- Upright panel for the electrics of a therapy machine; 10 a year.
- Datum: its middle. It hangs on the outside of two legs, each 40 wide with an upright slot for M6 nuts, at x = ±215. The devices face inward between the legs.
- Devices, with M4 threads in their bases (mm): supply 200 × 105, four drivers 44 × 70, another 70 × 70, regulator 41 × 94, two contactors 45 × 50, fuse block 70 × 40, relay 90 × 36. They weigh about 2.5 kg.
- Control board 150 × 100, held at six points.
- Mains inlet at (150, −128), put in from outside: opening 48 × 28, M3 screws 20 mm above and below its middle.
- Earth studs at (100, −128) and (170, 25). An insulating cover encloses the inlet, the first stud and the supply's mains terminals; two M4 screws from outside hold it, at (92, −154) and (179, −99.5).
- Dry room; the devices give off heat.

Everything mounts on one plane, so the part is a flat sheet with holes, laser-cut in one go. I take 2 mm 5052-H32: it folds at an inside radius of 2 mm, conducts the devices' heat away and can be earthed.

The sheet is 470 mm wide, so that its ears reach across both legs, where four M6 screws hold it. Between the legs it is 330 mm high, with an 18 mm flange folded along top and bottom to stiffen it under 2.5 kg. The flanges are 370 mm long; the legs' inner faces are 390 mm apart, so each end has 10 mm to spare.

The devices are screwed on from behind, so no screw head needs room between them. Standoffs for the board and the earth studs are pressed into their holes.

The part in FreeCAD (millimetres):

```python
"""Tray, seen from the devices' side: x to the right, y up. z runs inward from the middle of its outer face."""

import FreeCAD as App
import Part
from FreeCAD import Vector

SIDES = (-1, 1)
CORNERS = [(i, j) for i in SIDES for j in SIDES]
CLEAR = {3: 3.4, 4: 4.5, 5: 5.5, 6: 6.6, 8: 9}
BAR = 40  # width of a leg
LEG_Y = 215
TRAY = 2
TRAY_HEIGHT = 330
TRAY_FLANGE = 18
TRAY_FLANGE_LENGTH = 370
TRAY_EAR = 150
TRAY_BOLTS = [(i * LEG_Y, j * 125) for i, j in CORNERS]
UNITS = {"Servo driver": ((44, 70, 18), [(0, -28), (0, 18)], [(x, 85) for x in (-150, -100, -50, 0)]),  # size, screws, places
         "Set-up driver": ((70, 70, 18), [(-25, 0), (25, 0)], [(80, 85)]),
         "Shunt regulator": ((41, 94, 26), [(0, -35), (0, 30)], [(162, 100)]),
         "Power supply": ((200, 105, 41), [(i * 75, j * 30) for i, j in CORNERS], [(85, -40)]),
         "Contactor": ((45, 50, 34), [(0, -16), (0, 16)], [(60, -128), (12, -128)]),
         "Fuse block": ((70, 40, 26), [(-25, 0), (25, 0)], [(-50, -128)]),
         "Safety relay": ((90, 36, 34), [(-35, 0), (35, 0)], [(-138, -141)])}
BOARD_AT = (-108, -40)
BOARD_SIZE = (150, 100)
BOARD_BOLTS = [(i * (BOARD_SIZE[0] / 2 - 5), j * (BOARD_SIZE[1] / 2 - 5)) for i in (-1, 0, 1) for j in SIDES]
INLET_AT, INLET_HOLE, INLET_BOLT, EARTH_AT = (150, -128), (48, 28), 20, (100, -128)  # IEC 60320 C14 with switch and fuses
BOND_AT = (170, 25)  # the stud of the frame's own earth lead
COVER_AT = (135, -117)
COVER_BOLTS = [(-43, -37), (44, 17.5)]


def unit_screws(name):
    _, screws, places = UNITS[name]
    return [(x + u, y + v) for x, y in places for u, v in screws]


def box(length, width, height, x=0, y=0, z=0):
    """A box centred on x and y, standing on z."""
    return Part.makeBox(length, width, height, Vector(x - length / 2, y - width / 2, z))


def trough(width, z, radius):
    """A block from z up to the flanges' rims, with its two long bottom edges rounded."""
    block = box(TRAY_FLANGE_LENGTH, width, TRAY_FLANGE - z, z=z)
    edges = [e for e in block.Edges if abs(e.CenterOfMass.x) < 0.01 and abs(e.CenterOfMass.z - z) < 0.01]
    return block.makeFillet(radius, edges)


STANDOFFS = [(BOARD_AT[0] + x, BOARD_AT[1] + y) for x, y in BOARD_BOLTS]
INLET_BOLTS = [(INLET_AT[0], INLET_AT[1] + j * INLET_BOLT) for j in SIDES]
COVER_SCREWS = [(COVER_AT[0] + x, COVER_AT[1] + y) for x, y in COVER_BOLTS]

bend = 2 * TRAY
channel = trough(TRAY_HEIGHT, 0, bend).cut(trough(TRAY_HEIGHT - 2 * TRAY, TRAY, bend - TRAY))

plate = box(2 * LEG_Y + BAR, 2 * TRAY_EAR, TRAY)
plate = plate.makeFillet(6, [e for e in plate.Edges if abs(e.CenterOfMass.z - TRAY / 2) < 0.01])
tray = channel.fuse(plate).removeSplitter()

cutters = [box(*INLET_HOLE, TRAY + 2, *INLET_AT, -1)]
holes = [(TRAY_BOLTS, CLEAR[6]), (STANDOFFS, 4.2), ([EARTH_AT, BOND_AT], 4), (INLET_BOLTS, CLEAR[3]), (COVER_SCREWS, CLEAR[4]), *[(unit_screws(name), CLEAR[4]) for name in UNITS]]
for places, d in holes:
    for x, y in places:
        cutters.append(Part.makeCylinder(d / 2, TRAY + 2, Vector(x, y, -1)))

result = tray.cut(cutters)
Part.show(result)
```
